- Centres the lower end of a hot crucible in a slanted furnace, and guides heater wires past it.
- The crucible is 26.6 mm across here, and must stay free to slide lengthwise.
- Side load: 2.2 N from crucible and charge, passed outward to a round shield of 37.5 mm bore.
- Datum: the furnace axis. Three 1 mm rods at radius 17.4 mm (45°, 165°, 285°) carry the ring between spacer tubes of 1.8 mm outside diameter.
- Thirty live wires, 0.7 mm thick, run at radius 15.6 mm, every 10° from -40° to 310°, except the two places nearest each rod. They grow by 1% and must slide.
- Two touching 1.2 mm sleeves pass side by side at radius 16.8 mm, 53°.
- Wires at about 1600 °C; vacuum of 1e-10 mbar; 55 V.
- Quantity: 200 a year.

The ring touches live wire at 1600 °C, so it must insulate there without giving off gas. Pyrolytic boron nitride insulates, but above about 1400 °C it slowly gives off nitrogen, so at full heat it misses the second need in part. It is still the choice, as alumina would release oxygen, which does more harm; the nitrogen in the chamber must be checked at full heat. If it spoils the 1e-10 mbar, the wires must run cooler, and the furnace then falls short of the 1600 °C asked of them. It is deposited as a flat plate, ground to 1 mm and drilled.

The 27 mm bore leaves 0.2 mm round the crucible: enough to slide, and close enough to keep it off the heater. The outside is 37.3 mm, so the ring moves only 0.1 mm before the shield takes the 2.2 N.

The wire holes are 0.9 mm, which lets 0.7 mm wire slide as it grows, and 1.8 mm of material stays between neighbours. The rod holes are 1.1 mm, so the 1.8 mm spacers bear on their rims. The two sleeves touch, so their 1.3 mm holes run into one opening shaped like an 8.

CAD program (OpenSCAD, mm):

```openscad
// Foot ring. Centres the crucible's foot. In a slanted port it passes the side load of crucible and charge to the round shield outside it.

$fn = 192;

RING_D = 37.3;
FOOT_RING_BORE = 27;
RING_T = 1;
TIE_ROD_D = 1;
TIE_ROD_R = 17.4;
TIE_ROD_ANGLES = [45, 165, 285];
FILAMENT_R = 15.6;
FILAMENT_HOLE = 0.9;
RUN_STEP = 10;
LEAD_ANGLE = -45;
RUN_ANGLES = [
    for (a = [LEAD_ANGLE + RUN_STEP / 2 : RUN_STEP : LEAD_ANGLE + 360])
        if (min([for (rod = TIE_ROD_ANGLES) abs(a - rod)]) > RUN_STEP) a
];
TUBE_PLAY = 0.1;
LIP_TC_R = 16.8;
LIP_TC_ANGLE = 53;
HOT_SLEEVE_D = 1.2;

module polar(r, angle) {
    rotate(angle) translate([r, 0]) children();
}

module ring_holes() {
    for (a = RUN_ANGLES)
        polar(FILAMENT_R, a) circle(d = FILAMENT_HOLE);

    for (a = TIE_ROD_ANGLES)
        polar(TIE_ROD_R, a) circle(d = TIE_ROD_D + TUBE_PLAY);

    polar(LIP_TC_R, LIP_TC_ANGLE)
        for (side = [-1, 1])
            translate([0, side * HOT_SLEEVE_D / 2])
                circle(d = HOT_SLEEVE_D + TUBE_PLAY);
}

linear_extrude(RING_T)
    difference() {
        circle(d = RING_D);
        circle(d = FOOT_RING_BORE);
        ring_holes();
    }
```
